Each wheel of a three-wheeled aircraft turns on two ball bearings between fork legs. A spacer on each side keeps the wheel in the middle and passes the axle nut's clamping force to the bearing's inner ring. That makes 180 a year.

- Axle: 6 mm in diameter.
- Bearing: its side face lies 8 mm from the wheel's middle. The inner ring is 6 mm inside and 10.2 mm outside; the outer ring turns with the wheel and must not be touched.
- Fork leg: inner face 21 mm from the wheel's middle.
- On braked wheels the spacer passes through a fixed coil with a 10 mm bore.
- Clamping force: up to 3 kN.
- Spray and grit from the runway.

The spacer is a plain sleeve, turned and drilled from 6061 bar, which stands up to spray. The gap between bearing and fork leg sets its length: 21 − 8 = 13 mm. Both faces must be square, since they align the inner ring.

The bore is 6.1 mm, so it slides over the axle without forcing.

The outside diameter is the real choice. At 9 mm the sleeve covers most of the inner ring's face, stays 0.6 mm short of its edge and so cannot rub on the outer ring. It also clears the brake coil by 0.5 mm all round. The wall is then 1.45 mm. At the chamfered end 26 mm² of face remain, where 3 kN gives 115 MPa, under half of the material's yield.

One outer edge has a 0.3 mm chamfer. The same piece fits both sides of every wheel.

The part in OpenSCAD (millimetres):

```openscad
// Axle spacer.

$fn = 96;

FORK_IN = 21;
AXLE_HOLE = 6.1;
HUB_WEB = 8;

// A turned piece with a plain bore; outside is a list of [radius, z].
module bored(outside, bore) {
    rotate_extrude()
        polygon(concat(
            [[bore / 2, outside[0][1]]],
            outside,
            [[bore / 2, outside[len(outside) - 1][1]]]
        ));
}

function sleeve_profile(d, length) =
    [[d / 2 - 0.3, length], [d / 2, length - 0.3], [d / 2, 0]];

bored(sleeve_profile(9, FORK_IN - HUB_WEB), AXLE_HOLE);
```
